An upright 20 mm plate carries the rollers on which a vehicle's bumper slides. This piece joins that plate to the frame, and lets it be moved up to 10 mm to either side until the rollers line up. The frame offers a flat, upright pad, 190 mm wide and 160 mm high, with four M12 threads, 100 mm apart across and 110 mm in height about its centre. The roller plate meets the piece edge-on along its upright centre line. Half a bumper, 27 kg, hangs about 650 mm away on the far side of the pad, and jolts may triple its weight. Once set, the position must hold through years of shaking in salt spray. The yearly need is 160.

The adjustment decides the shape. I cut a plate of 170 × 160 mm from 12 mm S355 by laser, and weld the roller plate to its middle. At 170 mm it can move 10 mm each way and still lie fully on the 190 mm pad.

Four level slots, 33.5 × 13.5 mm, give an M12 bolt that travel and guide it closely in height. With the foot fully to one side, a 24 mm washer comes within 18 mm of the roller plate's face, which leaves room for the weld and a socket. Outside the slots 18 mm of plate remain.

The load is small. Three times 265 N at 0.65 m is 0.52 kN m, which two bolts take over 110 mm with 2.4 kN each. Tightened M12 bolts clamp with many times that, so friction keeps the setting and the slots need no dowels.

CAD program (CadQuery, mm):

```python
"""Lug foot, drawn lying flat: x runs across, y along its height, and z from the pad's face toward the roller plate."""

import cadquery as cq

LUG_PAD, LUG_FOOT_T, LUG_BOLTS, LUG_FLOAT = (170, 160, 20), 12, (100, 110), 10  # the last is how far the slots let the roller plate be moved each way
CLEAR = {3: 3.4, 4: 4.5, 5: 5.5, 6: 6.6, 8: 9, 10: 11, 12: 13.5, 16: 17.5, 20: 22, 24: 26}

foot = (
    cq.Workplane("XY")
    .box(*LUG_PAD[:2], LUG_FOOT_T, centered=(True, True, False))
    .edges("|Z")
    .fillet(10)
)
slots = (
    cq.Workplane("XY")
    .rarray(*LUG_BOLTS, 2, 2)
    .slot2D(CLEAR[12] + 2 * LUG_FLOAT, CLEAR[12])
    .extrude(LUG_FOOT_T)
)

result = foot.cut(slots)
```
